Two planetary stages sit one behind the other in a small toy motor, and both roll in this gear. Datum: the housing's rim, on the axis; depths run backwards.

Each stage has three nylon planets on a 5.4 mm radius: 15 teeth, module 0.4, 20°. They occupy depths 1.6 to 3.85 and 5.45 to 7.7. Their 12-tooth suns are in the middle.

The DC motor's face must sit at depth 11.0, centred on the gears. It has a boss 6 mm in diameter and 1.6 mm high, and a 20 mm body with flats 15 mm apart, which face 90° and 270°. The housing's bore is 21.4 mm at the rim, with notches at 45° and 225°, 2.2 mm wide, 2 deep, out to radius 11.5. Spring legs pass at 135° and 315°, 3.2 mm wide, from radius 10.7 outwards.

The reaction at stall is 0.11 N m. The rear planets run at high speed, lightly greased. 50,000 a year.

Planets of 15 teeth around a sun of 12 need 12 + 2 × 15 = 42 teeth outside them. Both stages have the same gears, so one set of teeth, 7.9 mm deep, serves both and keeps them in line. I mould it in acetal, which runs well against nylon.

A floor behind the teeth makes it a cup that also seats the motor. The floor is 3.1 mm thick and ends at depth 11.0. Its 5.94 mm hole presses onto the 6 mm boss and centres the motor on the gears. Two lugs, 15.2 mm apart, stand beside the motor's flats and stop its body from turning.

The outside is 21.1 mm at the rim. Two keys at 45° and 225° pass the reaction to the housing, about 0.11 N m / (2 × 10.7 mm) = 5.1 N each. At the spring legs the wall is cut back to radius 10.2, so they have 0.5 mm to bend into. All of this draws along the axis, without side cores.

CAD program (CadQuery, mm):

```python
"""Ring gear. A cup with inner teeth for both stages, from its rim (z = 0) down; its floor seats the DC motor, whose flats lie between two lugs."""

import math
import cadquery as cq

M = 8.0                         # the toy kit's hole pitch, not a gear module; here it only sizes and spaces the boxes that are cut away
DRAFT = 0.6
PLAY = 0.2
PRESSURE = 20
MOTOR_NOSE = 7.8
MOTOR_BORE = 21.4
RING = 42
FINE = 0.4
PLANET_FACE = 2.25
CARRIER_PLATE = 1.2
STAGE = PLANET_FACE + CARRIER_PLATE + 2 * PLAY
RING_FLOOR = -MOTOR_NOSE - PLAY - 2 * STAGE
CAN_FACE = RING_FLOOR - 3.1
CAN_FLATS = 15.0
CLIP_ANGLES = (135, 315)
CLIP_R = 11.7
CLIP_WIDE = 3.2
SLOPE = math.tan(math.radians(DRAFT))


def polar(r, degrees):
    return r * math.cos(math.radians(degrees)), r * math.sin(math.radians(degrees))


def half_tooth(r, teeth, module, backlash):
    """Half the angle that an involute tooth spans at radius r."""
    pitch, alpha = teeth * module / 2, math.radians(PRESSURE)
    at_r = math.acos(min(1.0, pitch * math.cos(alpha) / r))
    return math.degrees((math.pi * module / 2 - backlash) / (2 * pitch) + math.tan(alpha) - alpha - math.tan(at_r) + at_r)


def gear_outline(teeth, module, tip, root, backlash):
    """Involute teeth; the first lies on X."""
    radii = (root, (root + tip) / 2 + 0.15 * module, tip)
    halves = [half_tooth(r, teeth, module, backlash) for r in radii]
    outline = cq.Workplane("XY")
    for k in range(teeth):
        middle = k * 360 / teeth
        up, down = ([polar(r, middle + side * h) for r, h in zip(radii, halves)] for side in (-1, 1))
        outline = outline.lineTo(*up[0]) if k else outline.moveTo(*up[0])
        outline = outline.threePointArc(up[1], up[2]).lineTo(*down[2]).threePointArc(down[1], down[0])
    return outline.close()


def clip_way(angle, inner, outer, wide, deep):
    """A drafted channel at a clip, between two radii, from the rim down."""
    spread = 2 * deep * SLOPE
    return (
        cq.Workplane("XY")
        .center((inner + outer) / 2, 0)
        .rect(outer - inner, wide)
        .workplane(offset=-deep)
        .rect(outer - inner + spread, wide + spread)
        .loft(combine=True)
        .rotate((0, 0, 0), (0, 0, 1), angle)
    )


floor, low = RING_FLOOR + MOTOR_NOSE, CAN_FACE + MOTOR_NOSE
out, lug = MOTOR_BORE / 2 - 0.15, 2.8
ring = (
    cq.Workplane("XZ")
    .polyline([(2.97, low - lug), (out + (low - lug) * SLOPE, low - lug), (out, 0), (2.97, 0)])
    .close()
    .revolve(360, (0, 0, 0), (0, 1, 0))
)

below = cq.Workplane("XY", origin=(0, 0, low))
ring = ring.cut(below.rect(2 * MOTOR_BORE, CAN_FLATS + PLAY).extrude(-M))
ring = ring.cut(
    cq.Workplane("XY", origin=(0, 0, low))
    .rarray(2 * M + 2, 1, 2, 1)
    .rect(M, 2 * MOTOR_BORE)
    .extrude(-M)
)

ring = ring.union(
    cq.Workplane("XY", origin=(0, 0, -1.95))
    .polarArray(MOTOR_BORE / 2, 45, 360, 2)
    .box(1.4, 2.1, 1.95, centered=(True, True, False))
)

for angle in CLIP_ANGLES:
    ring = ring.cut(clip_way(angle, CLIP_R - 1.5, CLIP_R, 2 * CLIP_WIDE, -low))

teeth = gear_outline(RING, FINE, tip=(RING / 2 + 1.15) * FINE, root=(RING / 2 - 0.65) * FINE, backlash=-0.06)
ring = ring.cut(teeth.extrude(floor))

result = ring
```
